- The half of a toy robot's left thigh that faces the other leg. It swings ±12° at about 0.6 Hz, and must stop there.
- Datum: hip axis in the leg's middle plane; x toward the other leg, y back, z up, in mm.
- Hip: fixed 5 mm steel pin along x; the pelvis begins at x = 12.7.
- Two links run inside the thigh. Their 5.6 mm hubs, at y = -7.5 and 8.5, z = 0, must reach the pelvis.
- Knee at z = -28.5: a boss of up to 7.7 mm, and 2 mm pins at y = -7.5 and 8.5, in a fork 9.4 mm deep from x = 0.
- Rocker: a 6 mm flat ball at y = 0, z = 18, x = 10.6, to be moved by the thigh.
- Push rod: 4.5 mm eye at y = 10, z = 13.5, from x = 3.0 to 5.5.
- Keeper: a screw on the pelvis at y = 15.7, z = 18. Its 7 mm flange, from x = 8.25 to 8.85, must lap over this half at every angle, and so keep the leg on its pins.
- Two 0.9 mm motor leads come up from the boot inside the thigh, near x = 0, and leave it at y = -7.6, z = 8.6.
- Outer half at x = 0: 4.3 mm screw bosses at y = 0, z = -10 and 8.2, standing in 1 mm.
- Load 55 N down; 100,000 a year.

Everything that the leg drives hangs on this half, so I mould the drive points into it and save separate levers and their play. ABS will do: the hip bore has a 2.2 mm land next to the pelvis, and even if that takes all 55 N, it sees 55 / (5 x 2.2) = 5 MPa.

A sector 3.2 mm thick rises above the hip. Its rim is an arc of 21.5 mm radius about the hip, so the keeper's flange laps it by 1.1 mm all through the swing. A fork 6.2 mm wide in its rim takes the rocker's ball with 0.1 mm each side. Beside it, a 4.3 mm peg carries the push rod's eye and is cored for a screw that keeps the rod on.

The link hubs come out through two curved slots centred on the hip. I end the slots where the hubs arrive at 12°, so they are the stops as well. Narrower slots at the knee pass the 2 mm pins.

At the knee a tongue, 9 mm from the middle plane, turns on the boss in a 7.8 mm hole. Screw heads sit in wells on this side, where the other leg hides them.

The part in FreeCAD (millimetres):

```python
"""Thigh left inner. Drawn on the brief's axes and mirrored at the end: in the finished solid the other leg lies toward -x."""

import math

import FreeCAD as App
import Part
from FreeCAD import Vector

LEG_X = 29.5
KNEE_Z = 64.5
HIP_Z = 93
THIGH = HIP_Z - KNEE_Z
LEG_SWING = 12
WALL = 1.6
DRAFT = 1
CORE_DRAFT = 0.6
SHUT_OFF = 3  # the lean of a window's edges, along which the halves of a mould shut
PLAY = 0.2  # running fits
LEAD_IN = 0.3  # at the mouth of a bore
SKIRT = 1.6  # a skin runs this far past its seam before it is trimmed
THIGH_OUT = [(-30, -17.7, 19), (-18, -17.2, 19), (-8, -15.6, 18), (0, -13.8, 16.2), (7, -11.6, 13.8), (15, -8.5, 10)]  # height, front and back
THIGH_IN = 12.5
THIGH_LEDGE = (-14.5, 17.5)  # height, and width below it
THIGH_TOP = 12.5
THIGH_HEM = -27
TONGUE_R, TONGUE_W, TONGUE_DROP = 15, 9, 9
THIGH_PLATES = [[(9.3, -23.8), (9.3, -13.7)], [(10, -8), (5.5, 7)]]  # half width and height, at the lower and the upper edge
PLATE_RISE = (2, 0.8)
EAR_R = 11
SHORT = 6.5
PILOT = 1.8  # at its mouth
CLEAR = 2.4
BOSS = 4.3
WELL = 4.8
WELL_BOSS = 7.4
FLOOR = 1.5  # under a screw's head
SPIGOT = 1  # a limb's bosses enter the wells of its other half
THIGH_SCREWS = [(0, -10), (0, 8.2)]
SHAFT = 2
HIP_PIN = 5  # one pin runs through the frame and both halves of both thighs
HIP_BOSS = 8.6
LINK_YS = (-7.5, 8.5)  # a link before and one behind each thigh's axes keep the torso upright
LINK_EYE = 5.6
LEVER_R, LEVER_ARC, LEVER_ROOT = 21.5, (28, 113), [(-8, 6), (7.5, 6)]  # its rim is an arc about the hip
LEVER_X = (9, 12.2)  # from the leg's middle
WIRE_EXIT = (-7.6, 8.6)
ROCKER_Z = 18
BALL = 6
ROD_X, ROD_T, ROD_PEG = 24, 2.5, (10, 13.5)
FAR = 120


def rise(angle):
    return math.tan(math.radians(angle))


def spot(axis, u, v, h):
    """The point h along the axis; u and v are the two other coordinates, in the order x, y, z."""
    return Vector(*{"x": (h, u, v), "y": (u, h, v), "z": (u, v, h)}[axis])


def both_sides(half):
    """A closed outline from its half at +u."""
    return [*half, *((-u, v) for u, v in half[-2:0:-1])]


def inset(points, by):
    """A polygon with every side moved inward."""
    turn = math.copysign(1, sum(a[0] * b[1] - a[1] * b[0] for a, b in zip(points, points[1:] + points[:1])))
    moved = []
    for before, here, after in zip(points[-1:] + points[:-1], points, points[1:] + points[:1]):
        a = Vector(here[0] - before[0], here[1] - before[1], 0).normalize()
        b = Vector(after[0] - here[0], after[1] - here[1], 0).normalize()
        step = (a + b) * (turn * by / (1 + a.dot(b)))
        moved.append((here[0] - step.y, here[1] + step.x))
    return moved


def arc(a, b, c):
    return Part.Arc(a, b, c).toShape()


def line(a, b):
    return Part.LineSegment(a, b).toShape()


def rounded(points, radii):
    """A closed wire through the points, with a radius for each corner; 0 leaves it sharp."""
    corners = []
    for before, here, after, r in zip(points[-1:] + points[:-1], points, points[1:] + points[:1], radii):
        if not r:
            corners.append((here, None, here))
            continue
        a, b = (before - here).normalize(), (after - here).normalize()
        half = math.acos(a.dot(b)) / 2
        middle = (a + b).normalize()
        reach = r / math.tan(half)
        corners.append((here + a * reach, here + middle * (r / math.sin(half) - r), here + b * reach))
    edges = []
    for (first, middle, last), following in zip(corners, corners[1:] + corners[:1]):
        if middle is not None:
            edges.append(arc(first, middle, last))
        edges.append(line(last, following[0]))
    return Part.Wire(edges)


def prism(axis, points, start, end, draft=0.0, radius=0.0):
    """A polygon drawn out along the axis; it narrows from start to end by the draft. radius rounds the corners of a straight one."""
    outline = rounded([spot(axis, u, v, start) for u, v in points], [radius] * len(points))
    if not draft:
        return Part.Face(outline).extrude(spot(axis, 0, 0, end - start))
    far = inset(points, abs(end - start) * rise(draft))
    return Part.makeLoft([outline, rounded([spot(axis, u, v, end) for u, v in far], [0] * len(far))], True, True)


def slab(axis, us, vs, start, end, draft=0.0, radius=0.0):
    return prism(axis, [(us[0], vs[0]), (us[1], vs[0]), (us[1], vs[1]), (us[0], vs[1])], start, end, draft, radius)


def turned(axis, at, profile):
    """A round body about a line along the axis; profile: (radius, place) from one end to the other."""
    u, v = at
    corners = [spot(axis, u, v, profile[0][1]), *(spot(axis, u + 0.6 * r, v + 0.8 * r, h) for r, h in profile if r), spot(axis, u, v, profile[-1][1])]
    return Part.Face(Part.makePolygon(corners + corners[:1])).revolve(corners[0], spot(axis, 0, 0, 1), 360)


def post(axis, at, d, tip, root, draft=CORE_DRAFT):
    """A boss, peg or core pin: d across at its tip, and wider toward its root."""
    return turned(axis, at, [(d / 2, tip), (d / 2 + abs(root - tip) * rise(draft), root)])


def pilot(axis, at, mouth, floor):
    """The cored hole for a tapping screw, with its lead-in."""
    way = math.copysign(1, floor - mouth)
    return turned(axis, at, [(CLEAR / 2, mouth - way * 0.05), (PILOT / 2, mouth + way * 0.4), (PILOT / 2 - abs(floor - mouth) * rise(CORE_DRAFT), floor)])


def well(axis, at, meet, out, socket=2.0):
    """The well for a screw's head, its hole, and the socket for the boss of the other half."""
    way = math.copysign(1, out - meet)
    seat = meet + way * FLOOR
    mouth = [(BOSS / 2 + 0.15, meet - way * socket), (BOSS / 2 + 0.08, meet), (CLEAR / 2, meet)]
    return turned(axis, at, [*mouth, (CLEAR / 2, seat), (WELL / 2, seat), (WELL / 2 + abs(out - seat) * rise(CORE_DRAFT), out)])


def half_shell(skin, room, trim, pads, holes):
    """A moulded half: its skin less the room inside and all that lies past the seam. Pads end at the seam."""
    hollow = room.cut(pads).fuse(trim).removeSplitter()
    return skin.cut(hollow).cut(holes).removeSplitter()


def thigh_loft(wall, swell=0.0):
    """The thigh's half at +x: a crowned front and back with round corners."""
    sections = []
    for z, front, back in THIGH_OUT:
        wide, front, back = THIGH_LEDGE[1] - wall, front + wall - swell, back - wall
        corners = [(-SKIRT, front - SKIRT * rise(5)), (wide, front + wide * rise(5)), (wide, back - wide * rise(5)), (-SKIRT, back + SKIRT * rise(5))]
        sections.append(rounded([Vector(x, y, z) for x, y in corners], [0, 3.2 - wall, 3.2 - wall, 0]))
    return Part.makeLoft(sections, True, False, False, 8)


def thigh_body(wall=0.0):
    """Drawn toward +x; it is mirrored afterwards."""
    knee = (0, -THIGH)
    crop = turned("x", (0, 0), [(THIGH_TOP - wall + 0.1, -3), (THIGH_TOP - wall - 0.3, 20)])
    crop = crop.fuse(prism("x", inset([(-30, THIGH_HEM), (-30, -8), (-6, 11), (6, 11), (30, -8), (30, THIGH_HEM + 3), (0, THIGH_HEM)], wall), -3, 20, DRAFT)).removeSplitter()
    body = thigh_loft(wall)
    if not wall:
        for ((low_x, low), (high_x, high)), swell in zip(THIGH_PLATES, PLATE_RISE):
            plate = thigh_loft(0, swell).common(prism("y", [(-3, low - 0.3), (low_x, low), (high_x, high), (-3, high + 0.3)], -8, -25))
            body = body.fuse(plate).removeSplitter()
    body = body.common(crop)
    ledge = [(-30, THIGH_LEDGE[0]), (4, THIGH_LEDGE[0]), (30, THIGH_LEDGE[0] - 5), (30, 30), (-30, 30)]
    body = body.cut(prism("x", inset(ledge, -wall), THIGH_IN - wall, 25, -DRAFT))
    body = body.cut(post("x", knee, 2 * (EAR_R + 1 + wall), TONGUE_W - wall, 25, DRAFT))
    return body.fuse(tongue(wall)).removeSplitter()


def tongue(wall):
    r, w = TONGUE_R - wall, TONGUE_W - wall
    body = turned("x", (0, -THIGH), [(r, -SKIRT), (r - 0.2, w - 1), (r - 1.2, w)])
    return body.cut(slab("x", (-30, 30), (-60, -THIGH - TONGUE_DROP + wall), -3, 20, -DRAFT))


def swing_slots(pin, centre_z, start, end):
    """The slots in which the ends of the links swing; their ends are the stops of the leg."""
    slots = []
    w = (pin + PLAY) / 2
    centre = Vector(start, 0, centre_z)
    for y in LINK_YS:
        r = abs(y)
        turn = math.radians(LEG_SWING) - PLAY / 2 / r
        middle = math.pi if y < 0 else 0
        out, first, last = (Vector(0, math.cos(a), math.sin(a)) for a in (middle, middle - turn, middle + turn))
        before, after = Vector(0, first.z, -first.y), Vector(0, -last.z, last.y)
        outline = Part.Wire([
            arc(centre + first * (r + w), centre + out * (r + w), centre + last * (r + w)),
            arc(centre + last * (r + w), centre + last * r + after * w, centre + last * (r - w)),
            arc(centre + last * (r - w), centre + out * (r - w), centre + first * (r - w)),
            arc(centre + first * (r - w), centre + first * r + before * w, centre + first * (r + w)),
        ])
        slots.append(Part.Face(outline).extrude(Vector(end - start, 0, 0)))
    return slots


def lever_plate(start, end, draft, by=0.0):
    """The sector on top of a thigh, which carries the fork for the rocker and the peg for the push rod."""
    rim, corner = LEVER_R - by, 1.2
    tips = [(rim * math.cos(a), rim * math.sin(a)) for a in map(math.radians, (LEVER_ARC[1] - 3 * by, LEVER_ARC[0] + 3 * by))]
    roots = [(y - math.copysign(by, y), z + by) for y, z in LEVER_ROOT]
    # the centres of the round corners
    front_tip, front_root, back_root, back_tip = [Vector(0, y, z) for y, z in inset([tips[0], *roots, tips[1]], corner)]

    def to_rim(root, tip):
        way = (tip - root).normalize()
        along = root.dot(way)
        return root + way * (math.sqrt(along ** 2 - root.dot(root) + (rim - corner) ** 2) - along)

    centres = [to_rim(front_root, front_tip), front_root, back_root, to_rim(back_root, back_tip)]
    normals = [Vector(centres[0]).normalize()]
    normals += [(b - a).cross(Vector(1, 0, 0)).normalize() for a, b in zip(centres, centres[1:])]
    normals.append(Vector(centres[-1]).normalize())

    def outline(x, r):
        at = Vector(x, 0, 0)
        edges = []
        for i, centre in enumerate(centres):
            a, b = normals[i], normals[i + 1]
            edges.append(arc(at + centre + a * r, at + centre + (a + b).normalize() * r, at + centre + b * r))
            if i < 3:
                edges.append(line(at + centre + b * r, at + centres[i + 1] + b * r))
        top = (normals[0] + normals[-1]).normalize() * (rim - corner + r)
        edges.append(arc(at + centres[-1] + normals[-1] * r, at + top, at + centres[0] + normals[0] * r))
        return Part.Wire(edges)

    return Part.makeLoft([outline(start, corner), outline(end, corner - abs(end - start) * rise(draft))], True, True)


def thigh_openings():
    return [slab("x", (-9.4, 9.4), (-THIGH - TONGUE_DROP - 2, -THIGH - TONGUE_DROP + WALL + 0.3), TONGUE_W - WALL - 0.2, -3, -SHUT_OFF), post("x", WIRE_EXIT, 5.4, 1.6, -3, 3)]


def thigh_half():
    out = THIGH_LEDGE[1] + 2
    room = thigh_body(WALL).fuse(thigh_openings()).removeSplitter()
    holes = [post("x", (0, -THIGH), WELL_BOSS + 0.2 + PLAY, TONGUE_W + 1, 0, 0), *swing_slots(SHAFT, -THIGH, 1, TONGUE_W + 1)]
    pads = [post("x", (0, 0), HIP_BOSS, PLAY, out)]
    rod_face, rod_tip, fork = LEG_X - ROD_X + PLAY, LEG_X - ROD_X - ROD_T - PLAY, (BALL + PLAY) / 2
    lever = lever_plate(*LEVER_X, DRAFT)
    lever = lever.cut(slab("x", (-fork, fork), (ROCKER_Z - 2.8, 30), 0, out, radius=1))
    lever = lever.cut(prism("x", both_sides([(0, LEVER_R - 4.6), (fork + 2.4, LEVER_R + 0.9), (0, LEVER_R + 2)]), 0, out))
    lever = lever.fuse([post("x", ROD_PEG, BOSS + 1.3, rod_face, LEVER_X[0] + 1), post("x", ROD_PEG, BOSS, rod_tip, rod_face + 0.5, 0)]).removeSplitter()
    lever = lever.fuse(post("x", (0, 0), 2 * THIGH_TOP + 0.5, -SKIRT + 0.2, LEVER_X[0] + 0.5, DRAFT).common(lever_plate(10, -3, DRAFT, 0.2))).removeSplitter()
    skin = thigh_body().fuse(lever).removeSplitter()
    (_, low), (_, high) = THIGH_SCREWS
    pads += [post("x", at, WELL_BOSS, -3, out) for at in THIGH_SCREWS]
    pads += [slab("x", (-wide, wide), zs, out, 2 * PLAY, CORE_DRAFT) for wide, zs in ((2.6, (3, high - 2.7)), (1, (low + 2.7, -3)))]
    r, land = (HIP_PIN + PLAY / 2) / 2, THIGH_IN - 2.5
    holes.append(turned("x", (0, 0), [(r + LEAD_IN + 0.05, THIGH_IN + 0.05), (r, THIGH_IN - LEAD_IN), (r, land), (r + land * rise(CORE_DRAFT), 0)]))
    holes += [*swing_slots(LINK_EYE, 0, 5, THIGH_IN + 1), pilot("x", ROD_PEG, rod_tip, rod_tip + SHORT + 0.8), *(well("x", at, SPIGOT, out) for at in THIGH_SCREWS)]
    trim = Part.makeBox(FAR, 2 * FAR, 2 * FAR, Vector(-FAR, -FAR, -FAR))
    return half_shell(skin, room, trim, pads, holes)


result = thigh_half().mirror(Vector(0, 0, 0), Vector(1, 0, 0))
Part.show(result)
```
